This part takes the knocks at the front of a round floor robot and passes them on to two sensing levers. 200,000 are needed a year. Datum: robot centre on the floor, x rearward, z up, in mm.

- Slide rearward by 3.5. At 0.24 m/s, a robot of 1.26 kg brings 0.036 J.
- Cover the nose, radius 134, back to a step in the shell at x −22.
- Rest on four pads, tops at z 46.6, radius 131, at 109° and 153° to each side of the rear. A raised ring of radius 125.3 stands inside them.
- Carry two guide bushes at (−78, ±90), top faces at z 17.2, bores 3. They run in slots and set the travel.
- Reach them through openings in the nose at y ±90, 17.8 wide, between z 17 and 23.6.
- Push the levers' noses at y ±40, z 20 to 23, where they touch radius 138.5.
- Stay within radius 155 and below z 55.

The slots' ends stop the bumper hard, so most of the 0.036 J ends as a blow whose peak only a test can tell. ABS is tough, and I start with a 2 mm wall. The arc is moulded in one piece, 140.6 mm in radius, from z 16 to 48.7. Its inside lies 4.6 mm off the nose, which leaves 1.1 mm at the end of the stroke. The ends stop 5.3 mm ahead of the step.

A lip turns inward over the pads and rides about 0.3 mm above them, so the bumper can't sag and the gap is hidden from above. It ends 5 mm short of the ring.

Two tongues, 14 mm wide, pass through the openings to the bushes. They have 1.9 mm of play on each side, so a slanting hit doesn't jam them. A rib stiffens each from below, and a 6 mm boss at its end takes the bush and a thread-forming screw.

The lip overhangs the tongues, so a straight pull can't free the room between them. A forked side core forms it from the open ends.

The model, in FreeCAD:

```python
"""Bumper."""

import FreeCAD as App
import Part
from FreeCAD import Vector
from math import radians, sin, sqrt, tan

LEFT, RIGHT = -1, 1
SIDES = (LEFT, RIGHT)
WALL = 2
THIN = 1.6
DRAFT = 0.6
BOSS_D = 5.6
PILOT_D = 2.1
BODY_R = 140
SEAM_Z = 17
TOP_Z = 50
SKIRT_LEAN = 0.6
END_ROUND = 0.5
BUMPER_R = 140.6
BUMPER_X = -27
BUMPER_Z0 = 16
BUMPER_Z1 = 48.7
LIP_R = 130.3
GUIDE_X = -78
GUIDE_Y = 90
TONGUE_T_Z = 21
BUMPER_TONGUE_W = 14


def outline(*corners):
    """A polygon of (x, z) corners; a corner with a third number is rounded to that radius."""
    points = [Vector(corner[0], 0, corner[1]) for corner in corners]
    bends = []
    for i, corner in enumerate(corners):
        point = points[i]
        if len(corner) > 2:
            radius = corner[2]
            back = (points[i - 1] - point).normalize()
            ahead = (points[(i + 1) % len(points)] - point).normalize()
            half = back.getAngle(ahead) / 2
            reach = radius / tan(half)
            middle = point + (back + ahead).normalize() * (radius / sin(half) - radius)
            bends.append((point + back * reach, middle, point + ahead * reach))
        else:
            bends.append((point, point, point))
    edges = []
    for i, (start, middle, end) in enumerate(bends):
        edges.append(Part.LineSegment(bends[i - 1][2], start).toShape())
        if len(corners[i]) > 2:
            edges.append(Part.Arc(start, middle, end).toShape())
    return Part.Face(Part.Wire(edges))


def turned(*corners):
    """Revolves a profile of (radius, z) corners about Z."""
    return outline(*corners).revolve(Vector(0, 0, 0), Vector(0, 0, 1), 360)


def sideways(y, width, *corners):
    """Extrudes a profile of (x, z) corners to a width, centred at y."""
    return outline(*corners).translated(Vector(0, y - width / 2, 0)).extrude(Vector(0, width, 0))


def lean(height):
    """How far a wall of this height leans by its draft."""
    return height * tan(radians(DRAFT))


def bumper_ends():
    x, top = BUMPER_X - 0.3, TOP_Z + 1
    return sideways(0, 3 * BODY_R, (x, top), (x + lean(top), 0), (2 * BODY_R, 0), (2 * BODY_R, top))


def bumper_wall():
    """The bumper's arc: a skirt with a lip over the shell's ledge."""
    wall = turned((BUMPER_R - WALL, BUMPER_Z0), (BUMPER_R, BUMPER_Z0, 0.8), (BUMPER_R - SKIRT_LEAN, BUMPER_Z1, 3), (LIP_R, BUMPER_Z1, 0.6),
                  (LIP_R, BUMPER_Z1 - WALL + 0.25), (BUMPER_R - SKIRT_LEAN - WALL, BUMPER_Z1 - WALL, 1))
    wall = wall.cut(bumper_ends())
    # the rounding runs on along the tangent edges of each end
    ends = [edge for edge in wall.Edges
            if edge.CenterOfMass.z > BUMPER_Z1 - 0.1 and edge.CenterOfMass.x > BUMPER_X - 1]
    return wall.makeFillet(END_ROUND, ends)


def tongue(side):
    """A tongue with its rib and its screw boss."""
    y = side * GUIDE_Y
    top = TONGUE_T_Z + WALL
    plate = sideways(y, BUMPER_TONGUE_W, (root, TONGUE_T_Z), (GUIDE_X + 4, TONGUE_T_Z), (GUIDE_X + 4, top - 0.2), (root, top + 0.4))

    z0, z1 = TONGUE_T_Z + 0.2, SEAM_Z + 1
    wide, narrow = THIN / 2, THIN / 2 - lean(z0 - z1)
    rib = Part.Face(Part.makePolygon([
        Vector(root, y - wide, z0), Vector(root, y + wide, z0),
        Vector(root, y + narrow, z1), Vector(root, y - narrow, z1),
        Vector(root, y - wide, z0)])).extrude(Vector(GUIDE_X - root, 0, 0))

    z1 = SEAM_Z + 0.2
    radius = (BOSS_D + 0.4) / 2
    boss = Part.makeCone(radius - lean(z0 - z1), radius, z0 - z1, Vector(GUIDE_X, y, z1))

    # cored hole for a thread-forming screw; with its draft it has this diameter half way down
    depth = TONGUE_T_Z + 3 - SEAM_Z
    radius = (PILOT_D + lean(depth)) / 2
    pilot = Part.makeCone(radius, radius - lean(depth), depth, Vector(GUIDE_X, y, SEAM_Z))

    inside = Part.makeCylinder(BUMPER_R - WALL / 2, BUMPER_Z1 - BUMPER_Z0, Vector(0, 0, BUMPER_Z0))
    return plate.multiFuse([rib, boss]).removeSplitter().cut(pilot).common(inside)


root = -sqrt((BUMPER_R - 1) ** 2 - (GUIDE_Y - BUMPER_TONGUE_W / 2) ** 2)
tongues = [tongue(side) for side in SIDES]
bumper = bumper_wall().multiFuse(tongues).removeSplitter()

result = bumper
Part.show(result)
```
